Anyone must be able to stop a robotic mower with one slap on this part, wherever the hand lands.
- Datum: its hinge axis, across the mower. "Ahead" is toward the nose.
- Hinge: two 3 mm pins, reaching from 31 to 36 mm on each side of the centre.
- Opening in the lid above: 13 to 70 mm ahead, 101 mm wide at the rear and 95 mm at 59 mm ahead; from there its corners are cut off, to 78 mm in front. The lid's surface there lies 9 to 16 mm up.
- Floor: 6 mm below the axis.
- Two springs, 16 mm across: 43 mm ahead, 28 mm to each side. Fitted length 20 mm from the floor, about 5 N each. Under each is a 9.8 mm hole.
- Two switch plungers: 46 mm ahead, 6.6 mm to each side, tips 5.5 mm up. They switch after 1 mm and have 4.5 mm of travel.
- Sun and rain; 20,000 a year.

A free-floating button can jam when it is hit at a corner. This one swings on the two pins, so a press anywhere moves it the same way. The springs resist with about 10 N at first, which the hand feels as 7 N near the front edge and 20 N near the rear one.

It is moulded in ASA, which keeps its colour in the sun, as a shell with 2 mm walls. It fills most of the lid's opening, up to 98 mm wide, and stands 5 to 7 mm proud, where a palm finds it. Inside the bevel round its top, the wall runs parallel to the outside, 2 mm in. A steeper inside would thin it to 0.9 mm in front and 1.3 mm at the sides, just where a hand strikes.

One cross rib presses both plungers. The front edge lands on the floor after 5°, which is 4.0 mm at the plungers and leaves them 0.5 mm. That alone wouldn't spare the switches: the 2 mm roof spans 47 mm and bends by 0.5 mm under roughly 60 N at its middle, and a slap is several times that. So the cross rib runs on to 17 mm on each side, and its ends, from 13 mm outward, reach down to 2 mm below the axis. They land flat on the floor together with the front edge, clear of the 22 mm wide fence round the switches. Even if the rib bears a slap of 300 N alone, it gives by only about 0.3 mm at the plungers. Each end then carries 150 N on 5.8 mm², or 26 MPa; ASA yields at 40 or more.

Two 7 mm posts pass through the springs and the floor's holes. A screw and washer under each end the upward travel. Rings inside the roof give the springs a flat seat. Two arms reach back to the pins; slides in the mould make their holes. Where the arms meet the rear wall, a slap could start a crack in a sharp corner, so a radius of 0.8 mm runs all round them. To make room for it, they leave the wall 1.5 mm above its lower edge.

The model, in CadQuery:

```python
"""Stop key. The origin lies on the ground under the mower's rear axle, z is up and the nose points to -y. The hinge axis is at y = -35, z = 251."""

import math
import cadquery as cq


def pairs(*spots):
    """Each spot and its mirror image."""
    return [(side * x, *rest) for x, *rest in spots for side in ((-1, 1) if x else (1,))]


PILOT_M = 2.8
DRAFT = 0.8  # of ribs, deep bosses and bores
SHELL_WALL = 3.5
HINGE_FLOOR = 190
KEY_FLOOR = 245
PANEL_FLOOR = 239
HINGE_Z = 202
HINGE_X = 31
HINGE_PIN = 3
EAR_X = HINGE_X + 2.1
EAR_THICK = 2.8
KEY = [(0, -104, 20), (38, -103, 1), (46, -93, 1), (49, -55, 3), (0, -53, 20)]
KEY_Y, KEY_WALL, KEY_SEAT = -78, 2, 265
KEY_HINGE_Y, KEY_HINGE_Z = -35, PANEL_FLOOR + HINGE_Z - HINGE_FLOOR  # the axis of the pins
KEY_ARM = [(-20, 1.5), (-14, 1.5, 2), (-7, -4.5), (4, -4.5, 2.5), (4.6, 0), (4, 4.5, 2.5), (-20, 11.8)]  # about the pins; it leaves the wall above its lower edge, with room for a radius
KEY_TOP = [(-120, 263), (-40, 276)]
KEY_POSTS = pairs((28, KEY_Y))
KEY_POST_D = 7
STOP_SWITCH = (5.3, 13.3, 7)
KEY_STOPS = (13, 17)  # from x to x: the cross rib's ends, which land on the floor beside the switches
PLUNGER_Y = -81
PLUNGER_HIGH = 4.5
SWITCH_TOP = KEY_FLOOR + STOP_SWITCH[2]
KEY_SPRING = dict(wire=1, outer=16, active_coils=4, free_length=28)


def tan(degrees):
    return math.tan(math.radians(degrees))


def edges_of(line):
    """The edges of the closed line, with its corners rounded."""
    points = [cq.Vector(*p[:3]) for p in line]
    rounded = []
    for before, at, after, row in zip(points[-1:] + points, points, points[1:] + points[:1], line):
        rounded.append((at + (before - at).normalized() * row[3], at, at + (after - at).normalized() * row[3]))
    edges = []
    for (start, at, end), following in zip(rounded, rounded[1:] + rounded[:1]):
        if start != end:
            edges.append(cq.Edge.makeBezier([start, at, end]))
        edges.append(cq.Edge.makeLine(end, following[0]))
    return edges


def wire(line):
    return cq.Wire.assembleEdges(edges_of(line))


def inset(line, by, up=0):
    """The line moved inward in plan, by one distance or by one for each corner, and raised."""
    by = by if isinstance(by, list) else [by] * len(line)
    flat = [cq.Vector(p[0], p[1], 0) for p in line]
    inward = [cq.Vector(a.y - b.y, b.x - a.x, 0).normalized() for a, b in zip(flat, flat[1:] + flat[:1])]
    moves = [(inward[k - 1] + inward[k]) * (by[k] / (1 + inward[k - 1].dot(inward[k]))) for k in range(len(line))]
    return [(x + move.x, y + move.y, z + up, c) for (x, y, z, c), move in zip(line, moves)]


def drafted(line, z, draft):
    """The line carried to the level z; it narrows upward by the draft."""
    return [(x, y, z, c) for x, y, _, c in inset(line, [(z - p[2]) * tan(draft) for p in line])]


def skin(*lines):
    """The solid that is ruled from line to line."""
    faces = [cq.Face.makeFromWires(wire(lines[0])), cq.Face.makeFromWires(wire(lines[-1]))]
    for low, high in zip(lines, lines[1:]):
        for a, b in zip(edges_of(low), edges_of(high)):
            quad = [a.startPoint(), a.endPoint(), b.endPoint(), b.startPoint()]
            twist = (quad[1] - quad[0]).cross(quad[3] - quad[0]).normalized().dot(quad[2] - quad[0])
            if a.geomType() == "LINE" and abs(twist) < 1e-8:
                faces.append(cq.Face.makeFromWires(cq.Wire.makePolygon(quad, close=True)))
            else:
                faces.append(cq.Face.makeRuledSurface(a, b))
    return cq.Workplane(obj=cq.Solid.makeSolid(cq.Shell.makeShell(faces)))


def under(profile, drop=0):
    """All that lies under a side profile."""
    line = [(y, z - drop) for y, z in profile] + [(profile[-1][0], 0), (profile[0][0], 0)]
    return cq.Workplane("YZ", origin=(-270, 0, 0)).polyline(line).close().extrude(540)


def peg(spot, start, end, d, draft):
    """A round from height start, where it is d across, to end; it grows on its way by the draft."""
    length = end - start
    return cq.Workplane(obj=cq.Solid.makeCone(d / 2, d / 2 + length * tan(draft), length, cq.Vector(*spot, start)))


def pilot(spot, mouth, end, d):
    """The cored hole for a thread-forming screw; it has its size a third of the way down the thread."""
    return peg(spot, mouth, end, d + 0.12, -1)


def rib(a, b, root, tip, thick, draft=DRAFT):
    """A rib in plan from a to b, from the height of its root to that of its tip, where it has that thickness."""
    along = (cq.Vector(*b, 0) - cq.Vector(*a, 0)).normalized()
    across = cq.Vector(-along.y, along.x, 0)

    def at(z):
        grow = abs(z - tip) * tan(draft)
        ends = (cq.Vector(*a, z) - along * grow, cq.Vector(*b, z) + along * grow)
        return [(*(ends[k] + across * (side * (thick / 2 + grow))).toTuple(), 0) for k, side in ((0, -1), (1, -1), (1, 1), (0, 1))]
    return skin(at(root), at(tip))


def corners(body, least=30):
    """The edges at which two faces turn inward by so many degrees or more: the inside corners."""
    solid = body.val()
    sides, found = {}, []
    for face in solid.Faces():
        for edge in face.Edges():
            sides.setdefault(edge.hashCode(), []).append((edge, face))
    for uses in sides.values():
        if len(uses) == 2:
            edge = uses[0][0]
            middle = edge.positionAt(0.5)
            one, other = (face.normalAt(middle) for _, face in uses)
            if math.degrees(one.getAngle(other)) >= least:
                beside = middle + (one - other).normalized() * 0.01  # in the material only at an inside corner
                if solid.isInside(beside):
                    found.append(edge)
    return found


def key_body(wall=0):
    """The outside, or the room in it; their bevels run parallel."""
    (y0, z0), (y1, z1) = KEY_TOP
    plan = KEY + [(-x, y, c) for x, y, c in KEY[::-1] if x]
    edge = [(x, y, z0 + (y - y0) * (z1 - z0) / (y1 - y0) - 5, c) for x, y, c in plan]
    shoulder = inset(edge, wall, -wall * 0.4)
    top = inset(shoulder, 7, 7)
    return skin(drafted(shoulder, KEY_HINGE_Z - wall, 1), shoulder, top, drafted(top, 290, 1)).intersect(under(KEY_TOP, wall))


foot = KEY_FLOOR - SHELL_WALL
inner = [peg(p, foot, 280, KEY_POST_D, DRAFT).cut(pilot(p, foot, 280, PILOT_M)) for p in KEY_POSTS]
inner += [peg(p, KEY_SEAT, 280, KEY_SPRING["outer"] + 1, 1).cut(peg(p, KEY_SEAT, 280, KEY_SPRING["outer"] - 3, -1)) for p in KEY_POSTS]
start, end = KEY_STOPS
landing = under([(KEY[0][1], KEY_HINGE_Z), (KEY_HINGE_Y, KEY_FLOOR)])  # the floor, as it lies to the key when the front edge lands
gap = rib((-start, PLUNGER_Y), (start, PLUNGER_Y), KEY_FLOOR - 1, SWITCH_TOP + PLUNGER_HIGH, 5)  # over the switches and their fence
inner.append(rib((-end, PLUNGER_Y), (end, PLUNGER_Y), 280, KEY_FLOOR, 1.4, 0.5).cut(landing).cut(gap))
blank = [rib((EAR_X, KEY_HINGE_Y - 25), (EAR_X, KEY_HINGE_Y + 10), KEY_HINGE_Z, KEY_HINGE_Z + way * 12, EAR_THICK) for way in (-1, 1)]
arm_side = wire([(0, KEY_HINGE_Y + y, KEY_HINGE_Z + z, c[0] if c else 0) for y, z, *c in KEY_ARM])
arm = cq.Workplane(obj=cq.Solid.extrudeLinear(arm_side, [], cq.Vector(HINGE_X + 10, 0, 0))).intersect(blank[0].union(blank[1]))

key = key_body().cut(key_body(KEY_WALL))
key = key.newObject(corners(key)).fillet(KEY_WALL / 2)
for part in inner:  # posts that end its rise, spring seats and the rib that presses the switches
    key = key.union(part.intersect(under(KEY_TOP, KEY_WALL / 2)))
key = key.union(arm).union(arm.mirror("YZ"))
key = key.newObject(corners(key, least=60)).fillet(0.4 * KEY_WALL)  # also all round the arms, where a slap loads them
pin = (
    cq.Workplane("YZ", origin=(-EAR_X - 4, KEY_HINGE_Y, KEY_HINGE_Z))
    .circle((HINGE_PIN + 0.3) / 2)
    .extrude(2 * (EAR_X + 4))
)
key = key.cut(pin)

result = key
```
